In the finger and thumb drives of an artificial hand, a gearmotor turns a lead screw that lies 10.5 mm beside it. The screw carries a brass wheel with 50 teeth of module 0.3 and 20° pressure angle, 3 mm wide, and we need the gear that drives it from the motor's shaft, which is 2.5 mm across with a flat 1 mm from its centre. The strongest of the motors brings 41 mN m, the fastest turns at about 3,900 rpm, and both directions are used all day. The mesh is greased but not sealed. Fifty a year.

The centre distance settles the tooth count: 2 × 10.5 / 0.3 − 50 = 20, a reduction of 2.5. At a pitch radius of 3 mm, 41 mN m is 14 N on the teeth. Over the wheel's full 3 mm width that gives about 50 MPa at the root, so strength is no issue.

Wear counts for more, since each tooth here meets the wheel 2.5 times as often as the wheel's own teeth do. Stainless 303 is harder than the wheel's brass, runs well against it and machines easily.

The blank is turned and hobbed on a pilot hole, which is then broached to 2.53 mm with a flat. The flat carries the torque, and retaining compound takes up the 0.03 mm of play. Between bore and tooth root 1.36 mm of metal remains. The teeth are 0.03 mm thinner than nominal, so that the pair can't bind when it turns back. A hub would only add length, so there is none.

The part in FreeCAD (millimetres):

```python
"""Pinion."""

import math
import FreeCAD as App
import Part
from FreeCAD import Vector

RUN = 0.03
MODULE = 0.3
PINION_TEETH = 20
GEAR_W = 3
BACKLASH = 0.03
SHAFT_D = 2.5
SHAFT_FLAT = 1
SIDES = (-1, 1)


def gear_outline(teeth):
    """Involute teeth of 20 degrees, with one on the y axis."""
    pitch = MODULE * teeth / 2
    base, root, tip = pitch * math.cos(math.radians(20)), pitch - 1.25 * MODULE, pitch + MODULE

    def involute(r):
        a = math.acos(min(base / r, 1))
        return math.tan(a) - a

    def at(k, side, r):
        half = (math.pi * MODULE / 2 - BACKLASH) / 2 / pitch + involute(pitch) - involute(r)
        angle = 2 * math.pi * k / teeth + side * half
        return Vector(0, r * math.cos(angle), r * math.sin(angle))

    edges = []
    for k in range(teeth):
        edges += [
            Part.Arc(*(at(k, -1, r) for r in (root, pitch, tip))).toShape(),
            Part.makeLine(at(k, -1, tip), at(k, 1, tip)),
            Part.Arc(*(at(k, 1, r) for r in (tip, pitch, root))).toShape(),
            Part.makeLine(at(k, 1, root), at(k + 1, -1, root)),
        ]
    return Part.Face(Part.Wire(edges))


def shaft_section(play=0.0, d=SHAFT_D, flat=SHAFT_FLAT):
    """A shaft with a flat."""
    r, flat = (d + play) / 2, flat + play / 2
    ends = [Vector(0, flat, s * math.sqrt(r * r - flat * flat)) for s in SIDES]
    return Part.Face(Part.Wire([
        Part.makeLine(*ends),
        Part.Arc(ends[1], Vector(0, -r, 0), ends[0]).toShape(),
    ]))


pinion = gear_outline(PINION_TEETH).extrude(Vector(GEAR_W, 0, 0))
pinion = pinion.cut(shaft_section(RUN).extrude(Vector(GEAR_W, 0, 0)))

result = pinion
Part.show(result)
```
